On the cab roof of a self-steering snow-clearing truck, a 1.2 kg satellite antenna needs a firm seat and a metal ground plane, and an aluminium fairing over the cable entry needs a floor to be welded to. With the antenna's axis as datum, x forward and y left, the roof offers four 50 mm posts tapped M10 at x -570 and -170, y -380 and 60, each true to about 1 mm. The antenna has a 190 mm base and an M16 stud 10 mm long, the fairing stands on x -770 to -2, y 130 to 560, two 8 mm cables rise at x -640, y 190, beacons leave y ±770 free, and 40 are needed a year in wind, snow and de-icer.

One flat plate can serve as ground plane, seat and floor, so I cut it by laser from 5052 aluminium, to which the fairing can be welded. It measures 900 x 1,180 mm and weighs about 28 kg. Steel would weigh nearly three times that, high on a cab roof.

The thickness is 10 mm, so the antenna's stud has thread over its full length and needs no nut underneath. The front edge lies 100 mm ahead of the antenna's axis, which leaves its base 5 mm inside the plate.

The four bolt holes are 12.5 mm for M10, and take up the posts' error of 1 mm. An M10 head bears on a circle of only about 14.6 mm, so with that error it barely covers the hole's edge on one side: each bolt needs a 20 mm steel washer under its head. A 44 mm hole passes both cables into the space under the fairing. The corners are rounded to 60 mm.

The model, in CadQuery:

```python
"""Antenna plate."""

import cadquery as cq

CLEAR = {3: 3.4, 6: 6.6, 8: 9, 10: 11, 12: 13.5, 16: 17.5, 20: 22, 24: 26}  # ISO 273 medium
ANTENNA_Z = 3170
ANTENNA_X = 1190
ANTENNA_BOLTS = [(u, v) for u in (620, 1020) for v in (-380, 60)]
ROOF_PLATE = ((390, ANTENNA_X + 100), (-590, 590))
ROOF_HOLE = (550, 190)


def make_antenna_plate():
    """Ground plane of the satellite antenna, whose axis stands at x 1190, y 0; the plate's underside lies at z 3170."""
    (x0, x1), (y0, y1) = ROOF_PLATE
    plate = (
        cq.Workplane("XY", origin=(0, 0, ANTENNA_Z))
        .center((x0 + x1) / 2, (y0 + y1) / 2)
        .rect(x1 - x0, y1 - y0)
        .extrude(10)
        .edges("|Z")
        .fillet(60)
    )
    drilling = (
        cq.Workplane("XY", origin=(0, 0, ANTENNA_Z))
        .pushPoints(ANTENNA_BOLTS)
        .circle((CLEAR[10] + 1.5) / 2)
        .pushPoints([ROOF_HOLE])
        .circle(44 / 2)
        .pushPoints([(ANTENNA_X, 0)])
        .circle(16 / 2)
        .extrude(10)
    )
    return plate.cut(drilling)


result = make_antenna_plate()
```
